- Sits in an eccentric plastic cam that tensions a drive chain. One M8 screw clamps the cam to the hull in the chosen position.
- The sleeve must carry that clamp load, about 10 kN, past the plastic, and must not turn in it.
- Datum: the hull's inner face.
- Cam: acetal, 35 mm long from the datum, with a 14 mm reamed hole right through.
- Screw: M8 × 45 with a washer 16 mm across and 1.6 mm thick, which bears on the sleeve's far end.
- The setting must hold from −20 to +50 °C.
- Chain grease and some damp; 240 a year.

Acetal creeps under a screw and shrinks in the cold, so the clamp must run through metal alone. The sleeve is 35.5 mm long, 0.5 more than the cam. At +50 °C the acetal grows by only about 0.1 mm, so the washer still bears on steel.

The bore is 8.5 mm for the M8 screw. Outside, the sleeve measures 14.2 mm over its knurl. Pressed into the 14 mm hole, the knurl bites into the acetal and keeps the eccentric from turning on it.

The ring between has about 100 mm², so 10 kN presses it with 100 MPa, which C45 takes easily. It is turned, knurled and drilled on the bar, parted off and faced to length, then zinc-plated. Small 0.3 mm chamfers start it in the hole.

The model, in CadQuery:

```python
"""Tensioner sleeve."""

import cadquery as cq

SLEEVE_D = 14
SLEEVE_BORE = 8.5
SLEEVE_L = 35.5
SLEEVE_GRIP = 0.2

sleeve = (
    cq.Workplane("XY")
    .circle((SLEEVE_D + SLEEVE_GRIP) / 2)
    .circle(SLEEVE_BORE / 2)
    .extrude(SLEEVE_L)
    .faces("<Z or >Z")
    .edges()
    .chamfer(0.3)
)

result = sleeve
```
